The screw of our short module is held lengthwise at its motor end, and this block does the holding. Datum: base underside (z), centreline (x), motor-side face (y).

It stands on seats at z 12, from x 10 to 29 on each side, which can be tapped and pinned. Base walls are at x ±36.5. The screw's axis is at z 46. Two bearings, 28 mm outside and 8 wide each, go in from the carriage side. A cap with a 28 mm spigot clamps their outer rings from 3 mm below that face; it needs M3 threads on a 27 mm square. From the motor side a 17 mm collar reaches the inner rings.

Two buffer posts with 8 mm M4 studs screw into the carriage-side face at x ±28.5, z 31.5, and pass on 4.5 kN toward the motor. The module's cover rests on top at z 68.5, with M3 screws at x ±10. Length is limited to 35 mm. 300 a year.

From the carriage side I bore 28 H7 to a depth of 19 mm: two 8 mm bearings and 3 mm for the spigot. An 11 mm shoulder remains, with a 23 mm throat that clears the collar by 3 mm all round. It makes the block 30 mm long.

The body is 70 mm wide up to z 50. Above it a pillar 36 mm wide rises to z 68.5 and carries the cover.

The buffers push 19.5 mm above the seat, which is 88 N m. Four M4 holes stand 6 and 24 mm from the motor-side face, so the rear screws take about 1.7 kN each. Two dowels between them take the thrust and keep the bore in line. Their holes are relieved to 6 mm, except for the lowest 10 mm, so the pins can be driven in from above.

It is milled from 6061-T6 plate. Bearing seat and foot are cut in one set-up, because their distance sets the screw's height.

The part in build123d (millimetres):

```python
"""Y bearing housing."""

import math
from build123d import *

UP = (0, 0, 1)
BACK = (0, 1, 0)
RIGHT = (1, 0, 0)
LEFT = (-1, 0, 0)
SIDES = (1, -1)
HANGING = (Align.CENTER, Align.CENTER, Align.MAX)
PITCH = {3: 0.5, 4: 0.7, 5: 0.8, 6: 1}
CLEARANCE = {3: 3.4, 4: 4.5, 5: 5.5, 6: 6.6}
COUNTERBORE = {3: 6, 4: 8, 5: 10, 6: 11}
DRILL_POINT = 140
LEAD_IN = 0.5
DOWEL_SLIP = 5.03
DIE_RADIUS = 0.4
FLOAT = 0.2  # the second rail, its blocks and the far support of X stand clear of their shoulders
COVER_T = 2.5
COVER_SCREW = (3, 8)
COVER_SCREW_X = 10
MOTOR_PLATE_T = 12
BEARING_W = 8
FIXED_D = 28
HOUSING_Y, HOUSING_L, HOUSING_THROAT = 65, 30, 23
FOOT_SCREW_IN = 7
HOUSING_SCREW_END = 6
DOWEL_RELIEF_D, DOWEL_LAND = 6, 10  # the housing's dowels are driven in from above
CAP_T = 4
SPIGOT_L = 3
CAP_SCREW = (3, 10)
CAP_SCREW_SQUARE = 27
FIXED_BORE_L = 2 * BEARING_W + SPIGOT_L
BUMPER_SINK = 5
POST_STUD = (4, 8)
ADAPTER_T = 12


class Long:
    """Sizes of the long module, X."""

    name = "X"
    length, width, wall_top, axis_z, cover_top = 940, 120, 54, 36, 72
    wall, wall_bevel, slot_z, flute_z = 3, 3, 8, 37
    groove_z, groove_depth = (19.5, 21.5), 1
    floor, trough, ledge_top = 10, 26, 22.5
    voids = [(29, 33, 3.5, 13), (45, 52, 3.5, 13)]  # x0, x1, z0, z1
    cover_half, cover_flat, eave_z, knee_r = 49.5, 35.5, 65.5, 10
    cover_y, cover_l = 0, length
    rib_xs, rib_w, rib_z, rib_play = (16, 26), 3, 63, 1  # ribs under the cover, which pass through the end plate
    rib_cut_half, rib_cut_r = 34.5, 7.5  # they are milled off over the motor plate
    end_plate_t, neck_r, plate_bevel = 12, 3.5, 1.5
    ports = [(39, 8), (54, 18.5)]
    plate_screw, end_screw, plate_dowel = (4, 16), (4, 14), (20, 5)
    plate_sink = end_sink = 4.5
    cover_screws_y = (MOTOR_PLATE_T / 2, length - end_plate_t / 2)

    # Size 15 rails with low blocks
    rail_x, seat_z, rail_y, rail_l, rail_pitch, rail_holes = 38, 19, 107, 800, 60, 14
    rail_w, rail_h, rail_waist, rail_screw, rail_bore, rail_sink = 15, 12.5, 11, (4, 16), 7.5, 5.3
    shoulder_side = 1  # outboard of the rail
    block_w, block_h, block_gap, block_l, block_steel, seal_t = 34, 24, 4.5, 57, 40, 2
    block_square, block_depth, block_screw, block_screw_in, block_end = 26, 6, (4, 12), 5, 29
    oil_d, oil_z, oil_depth, nipple_l, nipple_af = 4, 18.5, 8, 6, 6  # an M4 nipple in each block's outer end, for a needle laid into the side slot

    carriage_y, carriage_l, carriage_top, cover_gap = 357, 135, 78, 1.2
    window_half, window_eave = 51, 66.2  # the cover passes through the carriage
    keel_half, keel_z, shoulder_h, deck_z = 20, 17, 3.5, 61
    flag_z, flag_sides = 60, (RIGHT, LEFT)

    # Supports; the far one is set in line between the walls of its pocket and bears against the end plate
    support_y, foot_top, pillar_half, pillar_top = 908, 26, 33, 62
    support_l, support_screw_y = length - end_plate_t - support_y, 5
    pocket_z, pocket_half, foot_screw, foot_screw_x = 16, 45, (4, 50), 38
    foot_half = pocket_half - FLOAT
    housing_half, housing_top = 44, pillar_top
    foot_screw_finish = "black steel"  # class 12.9
    far_screw, far_screw_x = (5, 20), foot_screw_x
    post, far_bumper, far_bumper_y = (31, 54), (22, 51), BUMPER_SINK


class Cross:
    """Sizes of the short module, Y."""

    name = "Y"
    length, width, wall_top, axis_z, cover_top = 353, 88, 44, 46, 71
    overhang = 163  # from its motor face to the middle of the long module
    wall, wall_bevel, slot_z, flute_z = 4, 1, 17.5, 26
    floor, trough, rib_top, pad_x, gutter_z, inside_x = 6, 10, 14, 29, 11, 36.5
    recess_z = (23, 33.5)  # the wall is thin between its T-slot and its upper screw
    cover_half, cover_flat, eave_z, lip_z, knee_r = 31, 28, 68, 63, DIE_RADIUS
    end_plate_t, neck_r, plate_bevel, motor_plate_top = 6, 4, 2, 78
    cover_play = 0.5  # to each plate
    cover_y, cover_l = MOTOR_PLATE_T + cover_play, length - MOTOR_PLATE_T - end_plate_t - 2 * cover_play
    ports = [(40, 5), (40, 37)]
    plate_screw, plate_sink, notch_w = (3, 16), 3.5, 6.5
    end_screw, end_sink = (3, 12), 0
    plate_dowel = (24, 6)

    # Miniature size 12 rails with long blocks
    rail_x, seat_z, rail_y, rail_l, rail_pitch, rail_holes = 19, 12, 104, 225, 25, 9
    rail_w, rail_h, rail_waist, rail_screw, rail_bore, rail_sink = 12, 8, 10, (3, 10), 6, 4.5
    shoulder_side = -1  # inboard of the rail
    block_w, block_h, block_gap, block_l, block_steel, seal_t = 27, 13, 3, 45.4, 32.4, 1.5
    block_square, block_depth, block_screw, block_screw_in, block_end = 20, 3.5, (3, 8), 3, 22.7
    oil_d, oil_z, oil_depth = 2, 10.5, 6  # an oil hole in each block's outer end, for a needle laid into the side slot

    carriage_y, carriage_l, carriage_top, cover_gap = 218, 92, 73, 1.5
    wing_z, wing_bevel = 46, (2, 4)
    hump_half, shoulder_h = 25.5, 2
    tool_x, tool_span, tool_thread, tool_depth = 38, 74, 5, 10
    flag_z, flag_sides = 65, (RIGHT,)

    support_y, foot_half, foot_top, pillar_half, pillar_top = 330, 35, 50, 18, cover_top - COVER_T
    support_l = 15
    support_screw_y = support_l / 2
    pocket_z, pocket_half, foot_screw, foot_screw_x = seat_z, 20, (4, 40), 22.5
    housing_half, housing_top = foot_half, foot_top
    foot_screw_finish = "stainless steel"
    far_screw, far_screw_x, far_dowel_x = (5, 40), 24, 16  # two dowels take the thrust of the far stop
    post, far_bumper, far_bumper_y = (28.5, 31.5), (18, 35), 0
    cover_screws_y = (HOUSING_Y + HOUSING_L / 2, support_y + support_l / 2)


ADAPTER_AT = Pos(0, Long.carriage_y + Long.carriage_l / 2, Long.carriage_top)
Long.place = Location()
Cross.place = ADAPTER_AT * Pos(-Cross.overhang, 0, ADAPTER_T) * Rot(0, 0, -90)


def foot_screw_seat(m):
    return m.pocket_z + m.foot_screw[1] - FOOT_SCREW_IN


def tap_depth(screw, grip):
    """The thread runs a pitch and a half past the screw's tip, to the next half millimetre."""
    d, length = screw
    return math.ceil(2 * (length - grip + 1.5 * PITCH[d])) / 2


def drill_depth(d, thread):
    return thread + 2 * PITCH[d]


def point_length(d):
    return d / 2 / math.tan(math.radians(DRILL_POINT / 2))


def rows(x, ys, z):
    """Holes in two rows along the module."""
    return [(side * x, y, z) for side in SIDES for y in ys]


def pairs(spots, y):
    """Holes in an end face, left and right of the middle."""
    return [(side * x, y, z) for x, z in spots for side in SIDES]


def square(m, size, y):
    """Four holes in an end face, about the screw's axis."""
    return pairs([(size / 2, m.axis_z + side * size / 2) for side in SIDES], y)


def housing_holes(m, start, z):
    return rows(m.foot_screw_x, [start + HOUSING_SCREW_END, start + HOUSING_L - HOUSING_SCREW_END], z)


def housing_dowels(m, start, z):
    return rows(m.foot_screw_x, [start + HOUSING_L / 2], z)


def facing(points, way):
    return [Plane(origin=point, z_dir=way).location for point in points]


def plain_holes(points, way, d, depth, lead_in=0.0, drill_point=False):
    with Locations(*facing(points, way)):
        Cylinder(d / 2, depth, align=HANGING, mode=Mode.SUBTRACT)
        if lead_in:
            Cone(d / 2, d / 2 + lead_in, lead_in, align=HANGING, mode=Mode.SUBTRACT)
        if drill_point:
            with Locations((0, 0, -depth)):
                Cone(0, d / 2, point_length(d), align=HANGING, mode=Mode.SUBTRACT)


def tapped_holes(points, way, d, depth, lead_in=0.0):
    plain_holes(points, way, d - PITCH[d], drill_depth(d, depth), drill_point=True)
    plain_holes(points, way, d, depth, lead_in)


def counterbored_holes(points, way, d, sink, depth):
    plain_holes(points, way, CLEARANCE[d], depth)
    if sink:
        plain_holes(points, way, COUNTERBORE[d], sink)


def symmetric(half, radius=0.0):
    """An outline from the corners of its right half, from the bottom up. A third number is that corner's own radius."""
    corners = [(*corner, radius)[:3] for corner in half]
    corners += [(-x, z, r) for x, z, r in reversed(corners)]
    with BuildSketch() as outline:
        Polygon(*[corner[:2] for corner in corners], align=None)
        for r in sorted({corner[2] for corner in corners} - {0}):
            spots = [Vector(x, z) for x, z, own in corners if own == r]
            fillet([v for v in outline.vertices() if any((Vector(v) - spot).length < 1e-4 for spot in spots)], r)
    return outline.sketch


def support_outline(m, half, step_z):
    """A block with a lead-in at its foot, stepped in to a pillar above step_z; on the short module it also carries the cover."""
    pillar = [(m.pillar_half, step_z), (m.pillar_half, m.pillar_top)] if step_z < m.pillar_top else []
    return symmetric([(half - LEAD_IN, m.pocket_z), (half, m.pocket_z + LEAD_IN), (half, step_z), *pillar])


def cover_threads(m, y):
    tapped_holes(rows(COVER_SCREW_X, [y], m.cover_top - COVER_T), UP, COVER_SCREW[0], tap_depth(COVER_SCREW, COVER_T))


m = Cross

top, height = m.housing_top, m.housing_top - m.pocket_z
with BuildPart() as housing:
    extrude(Plane.XZ * support_outline(m, m.housing_half, top), HOUSING_L, dir=BACK)
    plain_holes([(0, HOUSING_L, m.axis_z)], BACK, HOUSING_THROAT, HOUSING_L)
    plain_holes([(0, HOUSING_L, m.axis_z)], BACK, FIXED_D, FIXED_BORE_L, LEAD_IN)  # H7, for two 7001
    tapped_holes(square(m, CAP_SCREW_SQUARE, HOUSING_L), BACK, CAP_SCREW[0], tap_depth(CAP_SCREW, CAP_T))
    tapped_holes(pairs([m.post], HOUSING_L), BACK, POST_STUD[0], tap_depth(POST_STUD, 0))
    counterbored_holes(housing_holes(m, 0, top), UP, m.foot_screw[0], top - foot_screw_seat(m), height)
    plain_holes(housing_dowels(m, 0, top), UP, DOWEL_SLIP, height)
    plain_holes(housing_dowels(m, 0, top), UP, DOWEL_RELIEF_D, height - DOWEL_LAND, drill_point=True)
    if m is Cross:
        cover_threads(m, HOUSING_L / 2)

result = housing.part
```
